The gripper's body carries its jaw drive in front of the robot's tool adapter and encloses motor and board. z = 0 is the adapter's flange.

- Adapter: Ø64.92 up to z = 15, with an O-ring at 12.3; M4 threads at 0 and 180°, z = 7.5; a Ø3 pin standing out 2.5 mm at 90°, z = 3.
- Jaw drive: Ø64.92 from z = 84 to 101 and Ø64.82 from there to 106, with an O-ring at 103.5. It needs a stop at 84, and has four radial M3 threads at 45°, z = 88.
- A Ø63 board sits at z = 39.
- Two half shells, bore Ø70.2, are bonded round the outside. Each has an opening at z = 22, at 0 and 180°, for a grommet: 8 mm hole, 12 mm flange, 2.5 mm panel. In line with it, at z = 7.5, each has an 8 mm hole for the head of an M4 button screw.

The O-rings need a Ø65 bore. Load: 3.5 N m of bending. Make it light, as it uses up payload. 1,000 a year.

Boring this out of solid bar would waste most of the metal, so I start from drawn 6061 tube, 70 × 3 mm, cut to 106 mm.

Both ends are bored to Ø65 for the seats and O-rings. The tube's own Ø64 stays between them, which makes the stop for the jaw drive at z = 84 and lets the board pass.

Between z = 30 and 83 the outside is turned down to Ø67, leaving a 1.5 mm wall. That saves about 46 g, and 3.5 N m gives only 3,500 / 4,940 mm³ = 0.7 MPa there. The bands left at Ø70 carry the shells.

The M3 holes are countersunk, so the shells lie over the heads. The M4 heads have flat seats. A slot open at the end drops over the adapter's pin. The adapter's O-ring slides across this slot and the M4 holes as the body goes on, and sharp inner edges there could nick it, so they are rounded by 0.3 mm before anodising. The slot's end is round, and the lead-in runs into the bore with a 1 mm radius, so that this rounding meets no corner. Each grommet hole has a flat 0.7 mm deep, which leaves 2.3 to 2.55 mm of the curved wall round the hole's edge; the soft grommet, made for 2.5 mm, takes up the difference. Anodising finishes it.

CAD program (CadQuery, mm):

```python
"""Gripper body. The adapter's flange is at z = 2 here, so every height is 2 more than in the brief."""

import math
import cadquery as cq

EDGE = 0.3  # lead-in on turned edges, and rounding of those that the O-ring slides across
LEAD_BLEND = 1  # radius between the lead-in for the adapter's O-ring and the bore
CLEAR = {2: 2.4, 2.5: 2.7, 3: 3.4, 4: 4.5, 6: 6.6}
SUNK_HEAD, SINK = 2.24, 0.2  # ISO 10642 head in diameters, and its depth under a round face
DOWEL_D = 3
DOWEL_SLOT = 3.1
SHELL_END = 108
CABLE_HOLE_Z = 24
BODY_R, BODY_WALL, BODY_BORE, BODY_WAIST = 35, 3, 32.5, (33.5, 32, 85)  # drawn tube, bored at both ends and turned down between them
BASE_FLANGE = 2
BASE_T = 17
BODY_SCREW_Z = 9.5
BODY_SCREW_SEAT = BODY_R - 0.3
HEAD_T = 17
HEAD_SCREWS_UP = 4
COVER_T = 5
COVER_Z = SHELL_END - COVER_T
HEAD_Z = COVER_Z - HEAD_T
GROMMET, GROMMET_SEAT = (2.5, 4, 6, 1.8, 2.5), BODY_R - BODY_WALL - 0.2  # bore, groove and flange radius, flange, panel


def on_rim(angle, z):
    """A workplane that faces outward, EDGE clear of the body's round face."""
    a = math.radians(angle)
    r = BODY_R + EDGE
    return cq.Workplane(cq.Plane(
        origin=(r * math.cos(a), r * math.sin(a), z),
        xDir=(-math.sin(a), math.cos(a), 0),
        normal=(math.cos(a), math.sin(a), 0),
    ))


def gripper_body_section():
    """Half a section, as (r, z), to revolve about z."""
    tube, mouth = BODY_R - BODY_WALL, BODY_BORE + 0.6
    waist_r, waist_z0, waist_z1 = BODY_WAIST
    return [
        (mouth, BASE_FLANGE),
        (BODY_R - EDGE, BASE_FLANGE),
        (BODY_R, BASE_FLANGE + EDGE),
        (BODY_R, waist_z0),
        (waist_r, waist_z0),
        (waist_r, waist_z1),
        (BODY_R, waist_z1),
        (BODY_R, SHELL_END - EDGE),
        (BODY_R - EDGE, SHELL_END),
        (mouth, SHELL_END),
        (BODY_BORE, SHELL_END - 1),
        (BODY_BORE, HEAD_Z),
        (tube, HEAD_Z),
        (tube, BASE_T + 0.5),
        (BODY_BORE, BASE_T + 0.5),
        (BODY_BORE, BASE_FLANGE + 1),
    ]


def on_seal_way(edge):
    """The inner edges of pin slot and M4 holes, which the adapter's O-ring slides across. The bore's own circles are longer, and its seam lies at -y."""
    middle = edge.Center()
    inside = math.hypot(middle.x, middle.y) < BODY_BORE + 0.5
    return inside and middle.z < BASE_T and middle.y > -BODY_BORE / 2 and edge.Length() < 4 * CLEAR[4]


body = (
    cq.Workplane("XZ")
    .polyline(gripper_body_section())
    .close()
    .revolve(360, (0, 0, 0), (0, 1, 0))
    .rotate((0, 0, 0), (0, 0, 1), -90)
)
body = body.edges().filter(lambda e: abs(e.Center().z - BASE_FLANGE - 1) < 0.1).fillet(LEAD_BLEND)

_, groove, flange, _, panel = GROMMET
for angle in (0, 180):
    body = body.copyWorkplane(on_rim(angle, CABLE_HOLE_Z)).cboreHole(
        2 * groove, 2 * flange + 1, BODY_R + EDGE - GROMMET_SEAT - panel, BODY_WALL + 1
    )
    body = body.copyWorkplane(on_rim(angle, BODY_SCREW_Z)).cboreHole(
        CLEAR[4], 8, BODY_R + EDGE - BODY_SCREW_SEAT, BODY_WALL + 1
    )

for angle in (45, 135, 225, 315):
    body = body.copyWorkplane(on_rim(angle, HEAD_Z + HEAD_SCREWS_UP)).cskHole(
        CLEAR[3], SUNK_HEAD * 3 + 2 * SINK + 2 * EDGE, 90, BODY_WALL + 1
    )

# for the adapter's pin
pin_slot = (
    cq.Workplane("XZ", origin=(0, BODY_R + 1, BASE_FLANGE))
    .slot2D(2 * (DOWEL_D + 2), DOWEL_SLOT, 90)
    .extrude(2 * BODY_WALL)
)
body = body.cut(pin_slot)

result = body.edges().filter(on_seal_way).fillet(EDGE)
```
